The stator core of a 48 V brushless motor is a stack 8 mm high, and this is its sheet. Outside it turns a ring of 42 magnets, 81.5 mm across inside, at up to 2412 rpm.

What the sheet must do:
- leave an air gap of 0.25 mm to the magnets;
- sit on an aluminium boss of 61.96 mm, which has one keyway, 0.58 mm deep with a round bottom of 1.5 mm radius, and not turn on it under 4 N m;
- carry 36 coils, one to a tooth, each 1.35 mm thick at the tooth's sides, wound with 0.67 mm wire over 0.15 mm of insulation;
- pass a peak flux of 33 µWb through each tooth without deep saturation;
- keep iron losses low.

600 motors a year.

With 21 pole pairs at 2412 rpm the field alternates at 844 Hz, so I want thin sheet: M270-35A, 0.35 mm, and 23 of them make 8.05 mm. It comes coated with bonding varnish, so the stack needs no rivets.

The outside is 81 mm for the air gap, the bore 62 mm. A tooth 2.7 mm wide gives 33 µWb / (2.7 × 8.05 mm²) = 1.5 T. Behind the teeth the ring is 2 mm wide and carries half that flux, at about 1.0 T. At their roots the slots are about 3.06 mm wide, which just takes two coil sides and two coats of insulation, 3.0 mm together. The slot mouths are 2 mm, so the wire passes easily between the coated tooth heads.

A round tab of 1.45 mm radius stands 0.55 mm into the bore and keys each sheet to the boss. Laser cutting needs no die for the 36 slots.

The model, in FreeCAD:

```python
"""Lamination."""

import math

import FreeCAD as App
import Part
from FreeCAD import Vector

KEY_W, KEY_H = 3, 0.6  # keyway in the stator's boss
STATOR_D, STATOR_BORE = 81, 62
SHEET_T = 0.35
KEY_R, KEY_TAB_D = STATOR_BORE / 2 - KEY_H + KEY_W / 2, KEY_W - 0.1  # round tab that keys each sheet
SLOTS, TOOTH_W, SLOT_MOUTH = 36, 2.7, 2
TOOTH_ROOT_R, TOOTH_HEAD_R, SLOT_CORNER = 33, 39.5, 0.3

HALF = 180 / SLOTS
ORIGIN, Z = Vector(0, 0, 0), Vector(0, 0, 1)


def polar(radius, angle):
    return radius * math.cos(math.radians(angle)), radius * math.sin(math.radians(angle))


def winding_slots(coat=0):
    """The slots between the teeth, open to the outside, less a coat on their walls."""
    turned = lambda x, y, by: polar(math.hypot(x, y), math.degrees(math.atan2(y, x)) + by)
    root, head, tooth, mouth = TOOTH_ROOT_R + coat, TOOTH_HEAD_R - coat, TOOTH_W / 2 + coat, SLOT_MOUTH / 2 - coat
    throat = (head - mouth * math.sin(math.radians(HALF))) / math.cos(math.radians(HALF))
    side = lambda s: [turned(root, -s * tooth, s * HALF), turned(head, -s * tooth, s * HALF), (throat, s * mouth), (STATOR_D / 2 + 1, s * mouth)]
    points = [Vector(x, y, 0) for x, y in side(-1) + side(1)[::-1]]
    slot = Part.Face(Part.makePolygon(points + points[:1])).extrude(Vector(0, 0, SHEET_T))
    corners = [e for e in slot.Edges if e.BoundBox.ZLength > SHEET_T / 2 and abs(e.CenterOfMass.y) > mouth + 0.01]
    slot = slot.makeFillet(SLOT_CORNER - coat, corners)
    return [slot.rotated(ORIGIN, Z, HALF + i * 360 / SLOTS) for i in range(SLOTS)]


# the rim's seam is turned into a slot, so that every tooth head stays one face
lamination = Part.makeCylinder(STATOR_D / 2, SHEET_T).rotated(ORIGIN, Z, HALF)
lamination = lamination.cut(Part.makeCylinder(STATOR_BORE / 2, SHEET_T))
lamination = lamination.fuse(Part.makeCylinder(KEY_TAB_D / 2, SHEET_T, Vector(KEY_R, 0, 0)))
lamination = lamination.cut(winding_slots()).removeSplitter()

result = lamination
Part.show(result)
```
